- Clamps a 260 mm long battery on a lift table against a fixed jaw.
- Datum: table top z = 0; y = 0 at the battery's middle, and the jaw closes toward +y.
- Open, the gripping face stands at y = −147; it moves 20 mm and grips after 17.
- It rises through a table slot 52 mm wide, from y = −159.2 to −126.8. The table is 12 mm thick.
- Guide: a miniature carriage under the table. Its mounting face looks down at z = −25, with four M3 on 20 × 20 mm, centred at y = −99 when open.
- Drive: a lead-screw nut on the axis z = −50, body 10.2 mm, four M3 on a 16 mm circle.
- A hook plate 4 mm thick lies on top, its upper face at z = 14, held by two M3 24 mm apart.
- Grip: 100 N, 200 N peak. The carriage bears 36 N m.
- Conditioned bay; it rises into the open for each change. 40 a year.

Battery, guide and screw lie at three heights, and one stiff piece has to join them. I mill it from aluminium 6061-T6 as a single profile 40 mm wide: an upright 12 mm thick, from z = −66 to 10, with an 8 mm arm that reaches under the carriage.

The grip acts about 55 mm above the screw. At 200 N that is 11 N m, within the carriage's 36 N m. The same moment in the 40 × 8 mm arm gives 11,000 / 305 = 36 MPa at the screw holes, its weakest section. Both inner corners have a 5.5 mm radius, which suits an 11 mm cutter and eases the stress there.

The upright fills 12 of the slot's 32.4 mm, which leaves the 20 mm stroke and 0.2 mm at each end; the slot's ends are then the last stop. The carriage screws are sunk 3 mm into the arm from below. The top ends at z = 10, so the separate hook finishes at 14.

The model, in CadQuery:

```python
"""Moving jaw."""

import math
import cadquery as cq

BLOCKS = {12: (13, 3, 27, 45.4, 32.4, 20, 20, 3, 3.5), 15: (28, 4.3, 34, 61.4, 39.4, 26, 26, 4, 5), 20: (30, 4.6, 44, 77.5, 50.5, 36, 32, 5, 6)}
PACK_L = 260
TABLE_T = 12
JAW_W = 40
JAW_T = 12
JAW_H = 14
JAW_CLOSED = 17
JAW_FACE = -PACK_L / 2 - JAW_CLOSED
JAW_BLOCK_Y = -99
JAW_SCREW_Z = -50
PITCH = {3: 0.5, 4: 0.7, 5: 0.8, 6: 1, 8: 1.25, 10: 1.5}
CLEAR = {3: 3.4, 4: 4.5, 5: 5.5, 6: 6.6, 8: 9, 10: 11}
COUNTERBORE = {3: 6.5, 4: 8, 5: 10, 6: 11, 8: 15}

top, _, _, _, _, along, over, _, _ = BLOCKS[12]
JAW_SEAT, JAW_ARM_T, JAW_LIP, JAW_NUT_PCD = -TABLE_T - top, 8, 4, 16

back, under, end = JAW_FACE - JAW_T, JAW_SEAT - JAW_ARM_T, JAW_BLOCK_Y + 16
outline = [(back, JAW_H - JAW_LIP), (back, JAW_SCREW_Z - 16), (JAW_FACE, JAW_SCREW_Z - 16), (JAW_FACE, under), (end, under), (end, JAW_SEAT),
           (JAW_FACE, JAW_SEAT), (JAW_FACE, JAW_H - JAW_LIP)]

# The inner corners between the jaw and its arm are rounded
jaw = (
    cq.Workplane("YZ", origin=(-JAW_W / 2, 0, 0))
    .polyline(outline)
    .close()
    .extrude(JAW_W)
    .edges("|X")
    .edges(cq.selectors.BoxSelector((-1, JAW_FACE - 1, under - 1), (1, JAW_FACE + 1, JAW_SEAT + 1)))
    .fillet(5.5)
)

# Blind threads for the hook screws; the core is drilled three pitches deeper.
jaw = (
    jaw.copyWorkplane(cq.Workplane("XY", origin=(0, JAW_FACE - JAW_T / 2, JAW_H - JAW_LIP)))
    .rarray(JAW_W - 16, 1, 2, 1)
    .cboreHole(3 - PITCH[3], 3, 8, 8 + 3 * PITCH[3])
)

# Nut bore and its four screws, at 45 degrees on the bolt circle
nut = cq.Workplane("XZ", origin=(0, back, JAW_SCREW_Z))
nut_spacing = JAW_NUT_PCD * math.sqrt(0.5)
jaw = jaw.copyWorkplane(nut).pushPoints([(0, 0)]).hole(10.4, JAW_T)
jaw = jaw.copyWorkplane(nut).rarray(nut_spacing, nut_spacing, 2, 2).hole(CLEAR[3], JAW_T)

# Block screws, counterbored from under the arm
jaw = (
    jaw.copyWorkplane(cq.Workplane("YX", origin=(0, JAW_BLOCK_Y, under)))
    .rarray(along, over, 2, 2)
    .cboreHole(CLEAR[3], COUNTERBORE[3], 3, JAW_ARM_T)
)

result = jaw
```
